- Coloured ornament in the middle of a toy robot's chest; it also hides the screw that holds it.
- Datum: screw axis, horizontal, where it meets the floor of a round socket 5.0 mm across in the chest. Forward is positive.
- The screw, 2.2 × 6.5, comes from behind; its head bears 1.6 mm behind the datum.
- The badge stands in a dish. The dish's floor, 21.8 × 21.4 mm, crosses the axis 1.4 mm ahead of the datum and leans back 13°. From its upper and lower edges the dish is 5.0 mm deep; nothing may stand more than 1 mm out of it, so that falls land on the chest.
- Eight radial sound slots, 2.9 mm long, begin 10.4 mm from a point 0.8 mm above the axis. At least three quarters of each must stay open.
- Children pick at it; no edge may give a fingernail hold.
- 150,000 a year.

A dome leaves no edge to pull on. It is 20.6 mm across at its rim, which nearly fills the dish's floor, and 5.9 mm high, so its top stands about 0.9 mm out of the dish, within the 1 mm allowed; a 6.5 mm dome would stand about 1.5 mm out, 0.5 mm too much. It covers about 0.4 mm of the lowest sound slot and none of the highest.

The rim is cut at the floor's 13° lean while the boss follows the horizontal screw. Once tightened, the sloping rim can't turn on the sloping floor, and one screw is enough.

The boss is 4.4 mm across and enters the 5.0 socket. It ends 0.2 mm short of the socket's floor when the rim meets the dish's; if both met at once, a boss moulded slightly long would hold the rim off. Its pilot hole ends about 1.8 mm behind the visible face; the screw reaches 4.7 mm into it, but its point takes 1.8 mm of that, so full thread holds over 2.9 mm. The dome's wall is 1.4 mm.

It is moulded in coloured ABS, so there is no paint to wear off, and parts on its rim, where the dish hides the line.

The part in build123d (millimetres):

```python
"""Badge. y points forward and z up; the brief's datum lies at (0, 33.2, 50.5)."""

import math
from build123d import *

X = Vector(1, 0, 0)
Y = Vector(0, 1, 0)
PILOT = 1.75
BOSS = 4.6
CHEST_Z = 50.5
CHEST_Y = 34.6
CHEST_TILT = 13
BADGE_R = 10.3
BADGE_H = 5.9
BADGE_SEAT_Y = 34


def polar(start, length, angle):
    return start[0] + length * math.cos(math.radians(angle)), start[1] + length * math.sin(math.radians(angle))


def tan(angle):
    return math.tan(math.radians(angle))


def post(start, way, d, length, draft=0.0):
    """A boss or a hole, d across at its start, that widens by the draft."""
    plane = Plane(start, z_dir=way)
    return Solid.make_cone(d / 2, d / 2 + length * tan(draft), length, plane) if draft else Solid.make_cylinder(d / 2, length, plane)


def chest(offset=0.0):
    way = Vector(0, *polar((0, 0), 1, CHEST_TILT))
    return Plane(Vector(0, CHEST_Y, CHEST_Z) + way * offset, x_dir=X, z_dir=way)


def dome(d):
    r = (BADGE_R ** 2 + BADGE_H ** 2) / (2 * BADGE_H)
    return chest(BADGE_H - r).location * Solid.make_sphere(r - d)


with BuildPart() as room:
    add(dome(1.4))
    add(post((0, BADGE_SEAT_Y - 0.6, CHEST_Z), Y, BOSS - 0.2, 9, 1), mode=Mode.SUBTRACT)  # screw boss, 0.2 short of its socket's floor
with BuildPart() as badge:
    add(dome(0) & post(chest().origin, chest().z_dir, 30, 10))
    add(room.part, mode=Mode.SUBTRACT)
    add(post((0, BADGE_SEAT_Y - 0.6, CHEST_Z), Y, BOSS - 0.2, 3, 1))
    add(post((0, 30, CHEST_Z), Y, PILOT, 8.8), mode=Mode.SUBTRACT)

result = badge.part
```
